This part carries a glider's tip fin and ties it to two hull frames. Coordinates lie in the fin's middle plane: origin at the rear corner of the tip, x aft along the tip, y up.

- The fin's leading edge starts at (-700, 0), 13 degrees from the tip line; its trailing edge runs at 39 degrees and is closed by a 4 mm base plate, which lies inside that line. There are 32 mm between the skins at the tip, more below. A 6 mm rib closes the tip.
- Root brackets lie on the inboard face, with M10 bolts at (-1169, -429), (-1154, -371), (-990, -422) and (-975, -364).
- The frames' faces pass (-1204, -387) and (-938, -404), both leaning 15 degrees aft towards the top.
- Behind the rear frame the deck runs from about (-915, -320) to (-505, -410).
- Aerial leads rise from the hull between the frames to (-562, -197).
- Foam is bonded to both faces.

Side load: 0.4 kN at (-780, -182). Salt air. Four a year.

The load acts about 215 mm above the bolts, so the root takes 0.4 kN x 0.215 m = 86 N m in bending. It also acts about 290 mm aft of the bolts' middle, which adds a twist of 0.4 kN x 0.29 m = 116 N m. I use one flat 12 mm plate of 6061-T6 in the fin's middle plane. It needs no joint between fin and root, and its thickness lets the M10 bolts grip over 10 mm of thread, so no nuts are needed inside the fin.

Laser cutting suits the outline and needs no tool. The plate is anodised.

A tongue reaches down between the frames with 2 mm of clearance at each in the middle plane. The frames stand 9 degrees off square to the plate, so about 1 mm is left at its edges. Above the deck the plate becomes an open frame: its front edge runs 40 mm behind the fin's leading edge, and its top stops 1 mm under the rib. The large window saves weight and leads the aerial cables up from the hull. Where the window cuts into the tongue, about 180 mm of plate remain: 86,000 / (180 x 12² / 6) = 20 MPa in plain bending. The twist loads the tongue's rear leg most. The two pairs of bolts are 180 mm apart and the load acts 380 mm aft of the front pair, so the rear pair takes 0.4 kN x 380 / 180 = 0.84 kN. Even if the 90 mm leg bends alone under it, it sees 0.84 kN x 0.215 m = 181 N m, or 181,000 / (90 x 12² / 6) = 84 MPa: about a third of the alloy's yield of 240 MPa. Window corners have 15 mm radii.

CAD program (FreeCAD, mm):

```python
"""Tip fin spar."""

import math
import FreeCAD as App
import Part
from FreeCAD import Vector

LENGTH, SPAN, HEIGHT = 3100, 1900, 850
NOSE_JOINT, MID_JOINT = 300, 1700
NOSE_Z, NOSE_DOME = 245, 170
SEAM_Z, SEAM_RISE = 180, 0.13  # upper and lower shells meet here; the seam climbs aft of the mid joint
BASE_SWEEP = 37
BASE_T = 4
HULL = [  # y, half width, belly, width of the chine, lean of the side, top, width of the shoulder, crown
    (0, 134, 110, 120, 2, 368, 118, 18),
    (150, 163, 83, 140, 2, 390, 140, 22),
    (300, 200, 64, 150, 2, 422, 166, 32),
    (500, 252, 50, 158, 2, 460, 210, 46),
    (620, 286, 44, 161, 2, 479, 238, 52),
    (900, 365, 30, 165, 2, 510, 300, 60),
    (1300, 482, 10, 168, 2, 520, 380, 70),
    (1400, 511, 5, 169, 2, 518, 386, 73),
    (1500, 540, 1, 170, 2, 513, 385, 76),
    (1700, 593, 0, 169, 4, 501, 360, 84),
    (1850, 623, 6, 160, 9, 489, 300, 88),
    (2000, 652, 35, 146, 10, 473, 225, 78),
    (2150, 681, 85, 126, 10, 453, 160, 46),
    (2380, 726, 165, 96, 10, 416, 104, 0),
    (2660, 780, 262, 54, 10, 362, 62, 0),
    (2800, 807, 282, 48, 10, 335, 36, 0)]
FIN_LEAN = 15
TIP_RIB = 6
# half thickness and chord at the tip, angle from the tip to the trailing and the leading edge, spar, root bolts
FIN = dict(half=19, chord=700, rear=39, front=13, spar=12, bolt=10)
ROOT_Z = (215, 258)  # height of the brackets on the drive frame and the hinge frame
BRACKET_T = 6
BRACKET_LENGTH = 110
BRACKET_BOLT = 45
BRACKET_PITCH = 60
FRAME_T = 12
FRAME_Y = dict(drive=2038, hinge=2308)
FRAME_AFT = {name: y + FRAME_T for name, y in FRAME_Y.items()}
X, Y, Z = Vector(1, 0, 0), Vector(0, 1, 0), Vector(0, 0, 1)


def sin(degrees):
    return math.sin(math.radians(degrees))


def cos(degrees):
    return math.cos(math.radians(degrees))


def placed(origin, x_dir, z_dir):
    return App.Placement(origin, App.Rotation(x_dir, z_dir.cross(x_dir), z_dir, "ZXY"))


def rounded(points, radius):
    """A face with straight sides and an arc at every corner."""
    arcs = []
    for before, corner, after in zip(points[-1:] + points[:-1], points, points[1:] + points[:1]):
        a = (before - corner).normalize()
        b = (after - corner).normalize()
        half = a.getAngle(b) / 2
        reach = radius / math.tan(half)
        middle = corner + (a + b).normalize() * (radius / math.sin(half) - radius)
        arcs.append((corner + a * reach, middle, corner + b * reach))
    edges = []
    for arc, following in zip(arcs, arcs[1:] + arcs[:1]):
        edges.append(Part.Arc(*arc).toShape())
        edges.append(Part.LineSegment(arc[2], following[0]).toShape())
    return Part.Face(Part.Wire(edges))


def halve(test, inside, outside):
    """The value at which test turns false, between one that passes and one that fails."""
    for _ in range(24):
        middle = (inside + outside) / 2
        inside, outside = (middle, outside) if test(middle) else (inside, middle)
    return inside


UP = Vector(0, sin(BASE_SWEEP), cos(BASE_SWEEP))
AFT = Vector(0, UP.z, -UP.y)


def seam(y):
    return SEAM_Z + SEAM_RISE * max(y - MID_JOINT, 0) + (NOSE_Z - SEAM_Z) * max(1 - y / NOSE_JOINT, 0) ** 3


def row(y):
    """The hull's sizes at y, on curves through the rows that never overshoot them."""
    k = min(max(sum(r[0] <= y for r in HULL) - 1, 0), len(HULL) - 2)
    rate = lambda i: [(b - a) / (HULL[i + 1][0] - HULL[i][0]) for a, b in zip(HULL[i], HULL[i + 1])]
    slope = lambda i: [2 * p * q / (p + q) if p * q > 0 else 0 for p, q in zip(rate(max(i - 1, 0)), rate(min(i, len(HULL) - 2)))]
    h = HULL[k + 1][0] - HULL[k][0]
    t = (y - HULL[k][0]) / h
    return [(1 + 2 * t) * (1 - t) ** 2 * a + t * (1 - t) ** 2 * h * p + t * t * (3 - 2 * t) * b + t * t * (t - 1) * h * q
            for a, b, p, q in zip(HULL[k], HULL[k + 1], slope(k), slope(k + 1))][1:]


def outside(y, u):
    """A point on the upper skin: u runs from 0 on the centre line to 1 where the rounding begins and 2 at the seam."""
    w, _, _, _, top, width, crown = row(y)
    mid = seam(y)
    rise = top - mid - crown
    stop = math.atan2(width, abs(rise) * math.tan(math.radians(2)))
    t = stop * max(u - 1, 0)
    x = (w - width) * min(u, 1) + width * math.sin(t) / math.sin(stop)
    z = mid + rise * (math.cos(t) - math.cos(stop)) / (1 - math.cos(stop)) + crown * (1 - (x / w) ** 2)
    dome = math.sqrt(1 - (1 - y / NOSE_DOME) ** 2) if y < NOSE_DOME else 1
    return Vector(x * dome, y, NOSE_Z + (z - NOSE_Z) * dome)


def normal(y, u):
    p = outside(y, u)
    return (outside(y, u + 1e-4) - p).cross(outside(y + 1e-3, u) - p).normalize()


def stations(first, last, step=50):
    count = round(abs(last - first) / step)
    return [first + (last - first) * k / count for k in range(count + 1)]


# The fin's middle plane: origin at the rear of its tip, x aft along the tip, y up.
FIN_EDGE = UP * cos(FIN_LEAN) + X * sin(FIN_LEAN)
FIN_NORMAL = AFT.cross(FIN_EDGE)
FIN_PLANE = placed(Vector(SPAN / 2 - FIN["half"] * cos(FIN_LEAN), LENGTH, HEIGHT),
                   FIN_EDGE * cos(FIN["rear"]) + AFT * sin(FIN["rear"]), FIN_NORMAL)


def fin_point(along, into):
    """A point of the fin, along its leading edge from the front of the tip, and square to that edge into the fin."""
    angle = FIN["front"]
    return Vector(along * cos(angle) + into * sin(angle) - FIN["chord"], along * sin(angle) - into * cos(angle), 0)


def leading(into, y):
    """The point at height y on the line that runs so far behind the leading edge."""
    angle = FIN["front"]
    return fin_point((y + into * cos(angle)) / sin(angle), into)


def trailing(y, inset=0):
    """The point at height y that lies inset ahead of the base plate."""
    angle = FIN["rear"]
    return Vector(y * cos(angle) / sin(angle) - (BASE_T + inset) / sin(angle), y, 0)


def clear_of_hull(point, gap):
    x, y = abs(point.x) - gap / 2, min(point.y, HULL[-1][0])
    if point.z < seam(y) + gap:
        return False
    u = halve(lambda u: outside(y, u).x < x, 0, 2)
    return u > 1.999 or (point.z - outside(y, u).z) * normal(y, u).z > gap


def fin_at(y, z):
    """Where the fin's middle plane passes (y, z), in the fin's own coordinates."""
    origin = FIN_PLANE.Base
    x = origin.x - (FIN_NORMAL.y * (y - origin.y) + FIN_NORMAL.z * (z - origin.z)) / FIN_NORMAL.x
    point = FIN_PLANE.inverse().multVec(Vector(x, y, z))
    return Vector(point.x, point.y, 0)


def bracket_angle(rear):
    return 90 + math.degrees(math.asin(FIN_NORMAL.y)) * (1 if rear else -1)


def bracket_place(rear):
    """The heel of a fin bracket: x runs along the frame, y away from it."""
    way = FIN_NORMAL * -1
    y, z = FRAME_Y["hinge"] if rear else FRAME_AFT["drive"], ROOT_Z[rear]
    heel = FIN_PLANE.multVec(fin_at(y, z)) + X * (FIN["spar"] / 2 / way.x)
    along = Vector(way.x, 0, way.z).normalize()
    return placed(heel, along, along.cross(Y * (-1 if rear else 1)))


def bracket_bolts(angle):
    """The seats of the bolts in the leg on the spar."""
    way, out = Vector(cos(angle), sin(angle), 0), Vector(sin(angle), -cos(angle), 0)
    return [way * BRACKET_BOLT + out * BRACKET_T + Z * (end * BRACKET_PITCH / 2) for end in (-1, 1)]


def root_bolts():
    return [bracket_place(rear).multVec(seat) for rear in (0, 1) for seat in bracket_bolts(bracket_angle(rear))]


def leading_at(into, station):
    return fin_point(halve(lambda s: FIN_PLANE.multVec(fin_point(s, into)).y > station, 0, -1200), into)


def above_deck(first, stand):
    """A line just clear of the hull from the trailing edge forward to a station, for what stands so far off the middle plane inboard."""
    clear = lambda p: clear_of_hull(FIN_PLANE.multVec(p - Z * stand), 3)
    edge = trailing(halve(lambda y: clear(trailing(y, 1)), 0, -480), 1)
    return [edge] + [fin_at(y, halve(lambda z: clear(fin_at(y, z)), 700, 200)) for y in stations(2600, first, 110)]


def fin_spar():
    """A frame of plate in the fin's middle plane, with a tongue that reaches between the last two frames.."""
    spar, under = FIN["spar"], -TIP_RIB - 1
    front, rear = FRAME_AFT["drive"] + 2, FRAME_Y["hinge"] - 2
    low = [z - BRACKET_LENGTH / 2 for z in ROOT_Z]
    edge = [leading_at(40, front), leading(40, under), trailing(under, 1), *above_deck(rear, spar / 2),
            fin_at(rear, low[1]), fin_at(front, low[0])]
    window = [leading_at(90, 2140), leading(90, -55), trailing(-55, 40), trailing(-310, 40),
              fin_at(2215, 410), fin_at(2215, 235), fin_at(2140, 225)]
    bolts = [FIN_PLANE.inverse().multVec(p) for p in root_bolts()]
    plate = rounded(edge, 6).extrude(Z * spar).translated(Z * (-spar / 2))
    cutters = [rounded(window, 15).extrude(Z * (2 * spar)).translated(Z * -spar)]
    cutters += [Part.makeCylinder(FIN["bolt"] / 2, 2 * spar, Vector(p.x, p.y, -spar)) for p in bolts]
    return plate.cut(cutters)


result = fin_spar()
Part.show(result)
```
